This part closes the back of a robot's joint actuator and holds the motor's stator round its rotor, with an air gap of only 0.5 mm. Datum: the actuator housing's end face; distances run backward from it.

- Housing: recess 61 mm diameter, 2.5 mm deep, with a 60 mm bore beyond it; four M2.5 threads on 67.6 mm. A link with a 74.5 mm bore slides over the joint.
- Stator: 50 mm diameter, from 1 to 9 mm; windings 46.6 mm across reach 4 mm further each way.
- Rotor's rear bearing: 21 mm outside, from 13.8 to 17.8 mm.
- A 16 mm ring magnet on the shaft ends at 22 mm.
- Circuit board: 44 mm diameter, front face at 22.4 mm, two M2 screws on 39 mm; a sensor on that face stands beside the magnet.
- Three motor leads in a 3.4 mm sleeve, 21 mm from the axis, pass from winding to board.
- Torque 0.4 N m. Yearly need: 100.

The air gap decides the process. Pilot, stator seat and bearing seat are turned in one chucking, so that their errors don't add up. The torque is small, and 6061-T6 also carries the winding's heat away.

The flange is 73.9 mm across, so the link passes over it, and 3 mm thick. The pilot in front of it is 60.97 mm. The body is 55 mm outside, with 2.5 mm of wall round the stator.

The stator's seat is bored 50.05 mm and ends in a 0.8 mm step that locates the stack; behind it the winding has room. The bearing's seat is 21.03 mm. Both have play for retaining compound, so nothing is pressed through the balls. A 19 mm lip stops the bearing.

At the back, a recess of 35 mm diameter and 3.6 mm depth holds magnet and sensor under the board, which screws to the rim round it. The leads go through a 3.5 mm hole straight under the winding.

The model, in CadQuery:

```python
"""Large motor can. z = -12 is the housing's end face, and backward is -z."""

import cadquery as cq

CLEAR = {2: 2.4, 2.5: 2.9, 3: 3.4, 4: 4.5, 5: 5.5, 6: 6.6, 8: 9}  # clearance holes, ISO 273
PITCH = {2: 0.4, 2.5: 0.45, 3: 0.5, 4: 0.7, 5: 0.8, 6: 1, 8: 1.25}  # coarse threads, ISO 261
SEAT = 74.5
STATOR, STACK_Z, COIL, LEAD_R = 50, -21, 4, 21
PILOT, PILOT_H = 61, 2
CAN, CAN_PCD, CAN_TURN = 55, 67.6, 45
HOUSING_END = -12
CAN_FLANGE = 3
REAR_BEARING = (15, 21, 4)
JOINT_BOARD_PCD = 39
BOARD_RECESS = 35
LEAD_HOLE = 3.5
BOND = 0.03
MAGNET = (9, 16, 3)
MAGNET_GAP = 0.4

floor_z = STACK_Z - COIL - 0.8
magnet_z = floor_z - REAR_BEARING[2] - 1.2 - MAGNET[2]
back_z = magnet_z - MAGNET_GAP

r, bore, seat, flange = SEAT / 2 - 0.3, STATOR / 2 + 0.025, (REAR_BEARING[1] + BOND) / 2, HOUSING_END - CAN_FLANGE
top, lip = HOUSING_END + PILOT_H, floor_z - REAR_BEARING[2]
pilot = PILOT / 2 - 0.015

# The (radius, height) outline of the turned piece, with its chamfers
can = (
    cq.Workplane("XZ")
    .polyline([
        (seat - 1, lip - 1), (BOARD_RECESS / 2, lip - 1), (BOARD_RECESS / 2, back_z),
        (CAN / 2 - 0.3, back_z), (CAN / 2, back_z + 0.3), (CAN / 2, flange),
        (r - 0.4, flange), (r, flange + 0.4), (r, HOUSING_END),
        (pilot, HOUSING_END), (pilot, top - 0.4), (pilot - 0.4, top),
        (bore + 0.4, top), (bore, top - 0.4), (bore, STACK_Z),
        (bore - 0.8, STACK_Z), (bore - 0.8, floor_z),
        (seat + 0.3, floor_z), (seat, floor_z - 0.3), (seat, lip), (seat - 1, lip),
    ])
    .close()
    .revolve(360, (0, 0), (0, 1))
)

# Clearance holes in the flange
can = can.cut(
    cq.Workplane("XY", origin=(0, 0, flange))
    .polarArray(CAN_PCD / 2, CAN_TURN, 360, 4)
    .circle(CLEAR[2.5] / 2)
    .extrude(CAN_FLANGE)
)

# Blind threads, with the tap drill two pitches deeper
for d, depth in ((2, 5.4), (2 - PITCH[2], 5.4 + 2 * PITCH[2])):
    can = can.cut(
        cq.Workplane("XY", origin=(0, 0, back_z))
        .polarArray(JOINT_BOARD_PCD / 2, 0, 360, 2)
        .circle(d / 2)
        .extrude(depth)
    )

# straight under the winding, outside the rotor
can = can.cut(
    cq.Workplane("XY", origin=(0, LEAD_R, back_z))
    .circle(LEAD_HOLE / 2)
    .extrude(floor_z - back_z)
)

result = can
```
